Locker doors on a street van turn on concealed hinges, and each hinge needs a pin.

- It passes two steel door arms, 5 thick, and an aluminium block between them, all bored 6.2 mm. The arms' outer faces are 166 mm apart.
- A torsion spring with a 6.8 mm bore sits round it in the middle.
- The axis is upright, leaning by 6 degrees. Twenty hinges stand in columns of five at a pitch of 175 mm, under a sheet 87 mm above the top one's middle. Two more, on a hatch, have free space above.
- Once the hinge is unscrewed from the van, the pin must come out by hand, without tools. In use it must not work its way out.
- A customer leaning on the open door puts 300 N on its edge, 393 mm from the axis.
- The door opens by 100 degrees. There a nose on each arm stops against the block, 7.6 to 10 mm from the axis.
- Rain, salt and dust; no greasing.
- Volume: 8,800 a year.

Gravity can hold an upright pin, so it needs only a head at the top. It lifts out by hand. The shank is 6 mm in 6.2 mm bores and 169 mm long, so it stands 3 mm out below the lower arm. The head is 9 mm across and 2 high.

Could it jump out? On the lockers, the sheet above, or the next pin if that stays down, stops it within 4 mm, and its lower end then still fills 4 of the arm's 5 mm. Pins that jump together, and the hatch's two, have only their weight, which potholes must test.

A customer who leans down on the edge loads each arm with about 300 x 393 / 161 = 730 N. That shears the pin at 26 MPa and presses on the arm at 24 MPa, both low.

One who pushes the door against its stop does far worse. The noses bear about 8.8 mm from the axis, so they push back with 300 x 393 / 8.8 = 13,400 N, and each arm loads the pin with (13,400 + 300) / 2 = 6,850 N. With half the arm's thickness as lever, that bends the pin at 6,850 x 2.5 / 21.2 = 810 MPa, while soft 420 yields near 345. Stopped by the noses alone, the pin would bend, and then no longer lift out. A hardened pin would stand it, but the noses would crush the aluminium block: 6,700 N on 12 mm² is 560 MPa, about twice its yield. So I ask the designers of the doors, the frame behind them and the hinge arms for a stop with a longer lever. Each door and the hatch need a check strap that stops them at 100 degrees. Its ends must be fixed 120 mm from the axis, one on the door and one on the frame behind it, so it pulls at least 60 mm from the axis. The noses must be cut back by 1 mm, which keeps them clear of the block while the strap stretches by up to 6 mm. Even if one arm then takes it all, 300 x 393 / 60 + 300 = 2,270 N bends the pin at only 270 MPa. The van as drawn still lacks both the check straps and the cut-back noses. The pin relies on both, and no van should go out without them.

Stainless 420 has no coating to wear off in the bore, though road salt may pit it in time. At 8,800 a year heading beats turning: the head takes only 4.5 mm of wire, upset in one blow.

CAD program (CadQuery, mm):

```python
"""Hinge pin."""

import cadquery as cq

GAP = 3
ROW_PITCH = 175
DOOR_H = ROW_PITCH - GAP
ARM_IN = 3
PIN_D = 6
PIN_HEAD = (9, 2)

HINGE_HALF = DOOR_H / 2 - ARM_IN

pin = (
    cq.Workplane("XY")
    .circle(PIN_D / 2)
    .extrude(-2 * HINGE_HALF - ARM_IN)
    .union(cq.Workplane("XY").circle(PIN_HEAD[0] / 2).extrude(PIN_HEAD[1]))
)

result = pin
```
